A bench tube bender has two upright 6 mm steel side plates, and this part keeps their inner faces 106 mm apart at four points. At each point both plates have an 11 mm hole on a common axis, through which an M10 x 25 cap screw on a 2 mm washer pulls the plate against the part with up to 25 kN. The machine works in an unheated shop. With four in each of 2,000 machines, 8,000 are made a year.

With 8,000 a year, machining time matters more than strength, so I turn it from 20 mm free-cutting steel bar. Both ends are faced to a length of 106 mm, which sets the plates' distance.

The 0.5 mm chamfers leave an end face 19 mm across. Around the plate's 11 mm hole it bears on 188 mm², so 25 kN presses with 133 MPa, which mild steel stands.

Each end is tapped M10 to 21 mm and drilled to 25 mm. The screw enters 25 − 2 − 6 = 17 mm, so it clamps before it runs out of thread. The wall around the thread is 5 mm. A plain round bar needs no turning to position, and blackening is enough indoors.

The part in FreeCAD (millimetres):

```python
"""Spacer."""

import FreeCAD as App
import Part
from FreeCAD import Vector

GAP = 106  # between the plates
FRAME_M = 10
FRAME_TAP, FRAME_DRILL = 21, 25  # depths
CORE = {6: 5, 8: 6.8, 10: 8.5}  # tap drills
SPACER_D = 20
EDGE = 0.5

spacer = Part.makeCylinder(SPACER_D / 2, GAP, Vector(0, 0, -GAP / 2))
rims = [e for e in spacer.Edges if isinstance(e.Curve, Part.Circle)]
spacer = spacer.makeChamfer(EDGE, rims)

for end in (1, -1):
    mouth = Vector(0, 0, end * GAP / 2)
    inward = Vector(0, 0, -end)
    drill = Part.makeCylinder(CORE[FRAME_M] / 2, FRAME_DRILL, mouth, inward)
    tap = Part.makeCylinder(FRAME_M / 2, FRAME_TAP, mouth, inward)
    spacer = spacer.cut(drill).cut(tap)

result = spacer
Part.show(result)
```
